- One cap must serve two kinds of track wheel on an underwater crawler, two wheels of each kind.
- Driven wheel: the cap holds the hub on a 20 mm shaft that ends 0.5 mm below the hub's face. The hub is 56 mm across. An M8 button screw with a 14 mm head clamps with about 4 kN.
- Idler: the cap is clamped on the end of a 19.9 mm axle by an M8 cap screw with a 13 mm head. It must retain a plastic bush whose flange is 34 mm across and turns 0.5 mm away.
- Side force on a wheel: up to 250 N.
- Sea water and grit, outermost on the hub.
- 120 a year.

The idler sets the diameter. To hold a 34 mm flange the cap is 40 mm across, so it overlaps by 3 mm all round.

The driven wheel sets the thickness. There the cap bridges from the screw head to the hub, over the gap at the shaft's end. It is 4 mm thick. Taken as a ring that tips, with a lever of 4 mm from head to hub, it sees 6 x 4,000 x 4 / (2π x 4.5 x 4² x ln(20/4.5)) = 142 MPa at the bore, or about 180 in line with two of the small holes, and 316 yields at about 205. That steel also suits the stainless screws and the sea water.

It is turned from bar and faced on its seat in a second set-up. The bore is 9 mm for M8. The outer 1.5 mm tapers to 37 mm, so there is no sharp rim. Six 4 mm holes lie on a 13 mm radius.

The part in FreeCAD (millimetres):

```python
"""Hub cap."""

import math

import FreeCAD as App
import Part
from FreeCAD import Vector

DOWN = Vector(0, 0, -1)
CLEAR = {3: 3.4, 4: 4.5, 5: 5.5, 6: 6.6, 8: 9, 10: 11, 12: 12.5}
EDGE = 0.5  # lead-in chamfer of turned pieces
CAP_HOLE_R = 13


def ring(radius, count, start=0):
    angles = [math.radians(start + 360 * k / count) for k in range(count)]
    return [(radius * math.cos(a), radius * math.sin(a)) for a in angles]


def half_section(points):
    corners = [Vector(r, 0, z) for r, z in points]
    return Part.Face(Part.makePolygon(corners + corners[:1]))


bore_r = CLEAR[8] / 2
profile = half_section([
    (bore_r + EDGE, 0),
    (20 - EDGE, 0),
    (20, EDGE),
    (20, 2.5),
    (18.5, 4),
    (bore_r + EDGE, 4),
    (bore_r, 4 - EDGE),
    (bore_r, EDGE),
])
cap = profile.revolve(Vector(0, 0, 0), Vector(0, 0, 1), 360)

holes = [Part.makeCylinder(4 / 2, 4, Vector(x, y, 4), DOWN) for x, y in ring(CAP_HOLE_R, 6)]

result = cap.cut(holes)
Part.show(result)
```
